Joins the upright copper riser of a 415 V winding to the horizontal bar that leads to its terminal. Origin: where the axis of the bolt in that bar crosses the riser's middle plane.

- Riser: 25 x 5 mm copper, upright, without a hole. Its top end is 41 mm below the origin. The part is fixed to it for good, on the bench, before the riser joins its winding.
- Bar: 25 x 5 mm copper on edge, with an 11 mm hole for an M10 bolt. It lies against the part's front face, 2.5 mm in front of the riser's middle plane.
- The bolt's washer is 20 mm across.
- Current: 223 A continuously, and 4.6 kA for 2 s in a short circuit.
- Surroundings: mineral oil at up to 100 °C.
- Three per transformer, 900 a year.

The riser stops 41 mm short of the bolt, so this part has to bridge that distance, grip a flat bar at one end and offer a flat face at the other. A piece of copper tube does all three. It is 18 mm across with a 2.5 mm wall, pressed flat at the top, pierced, slit at the bottom and tinned.

The flattened walls make a palm 5 mm thick and about 27 mm wide. It covers the bar's width, seats the whole washer and lies flat against the bar. The hole is 10.5 mm.

The slit is 5.2 mm wide and 24 mm deep. The riser passes through both walls with 0.1 mm a side for solder. Four faces of 2.5 x 24 mm give 240 mm², so the solder carries about 0.9 A/mm².

The tube has 122 mm² of copper, or 1.8 A/mm². Beside the bolt hole 76 mm² remains, at most 2.9 A/mm².

CAD program (FreeCAD, mm):

```python
"""Riser lug. A tube, pressed flat at one end."""

import math
import FreeCAD as App
import Part
from FreeCAD import Vector

WASHER_BORE = {6: 6.4, 8: 8.4, 10: 10.5, 12: 13, 16: 17, 24: 25}
BAR_W = 25
BAR_SLOT = 5.2
BARREL_D, BARREL_WALL, BARREL_TO_HOLE, BARREL_SLIT, PALM_L, PALM_END = 18, 2.5, 65, 24, 28, 13  # tube lug for M10, slit for the riser


def ring(outer, bore, t):
    return Part.makeCylinder(outer / 2, t).cut(Part.makeCylinder(bore / 2, t))


def slot_wire(spread, t, z):
    x, r = spread / 2, t / 2
    return Part.Wire([
        Part.LineSegment(Vector(x, r, z), Vector(-x, r, z)).toShape(),
        Part.Arc(Vector(-x, r, z), Vector(-x - r, 0, z), Vector(-x, -r, z)).toShape(),
        Part.LineSegment(Vector(-x, -r, z), Vector(x, -r, z)).toShape(),
        Part.Arc(Vector(x, -r, z), Vector(x + r, 0, z), Vector(x, r, z)).toShape(),
    ])


def round_wire(d, spread, t, z):
    """A circle in four arcs, one for each side of the slot; the first starts on +x."""
    a = math.atan2(t, spread)
    angles = (0, math.pi - a, math.pi + a, 2 * math.pi - a, 2 * math.pi)
    circle = Part.Circle(Vector(0, 0, z), Vector(0, 0, 1), d / 2)
    return Part.Wire([circle.toShape(a0, a1) for a0, a1 in zip(angles, angles[1:])])


palm, spread, bore = PALM_END - PALM_L, math.pi * (BARREL_D - BARREL_WALL) / 2 - BARREL_WALL, BARREL_D - 2 * BARREL_WALL
shoulder = palm - 1.2 * BARREL_D

outside, inside = [
    Part.makeLoft([round_wire(d, spread, t, shoulder), slot_wire(spread, t, palm)], True, True)
    for d, t in ((BARREL_D, 2 * BARREL_WALL), (bore, 0.1))
]
neck = outside.cut(inside)

barrel = ring(BARREL_D, bore, BARREL_TO_HOLE + shoulder)
barrel.translate(Vector(0, 0, -BARREL_TO_HOLE))
slit = Part.makeBox(BAR_W, BAR_SLOT, BARREL_SLIT, Vector(-BAR_W / 2, -BAR_SLOT / 2, -BARREL_TO_HOLE))
barrel = barrel.cut(slit)

flat = Part.Face(slot_wire(spread, 2 * BARREL_WALL, palm)).extrude(Vector(0, 0, PALM_L))
hole = Part.makeCylinder(WASHER_BORE[10] / 2, BARREL_D, Vector(0, -BARREL_D / 2, 0), Vector(0, 1, 0))
flat = flat.cut(hole)

result = neck.multiFuse([barrel, flat])
Part.show(result)
```
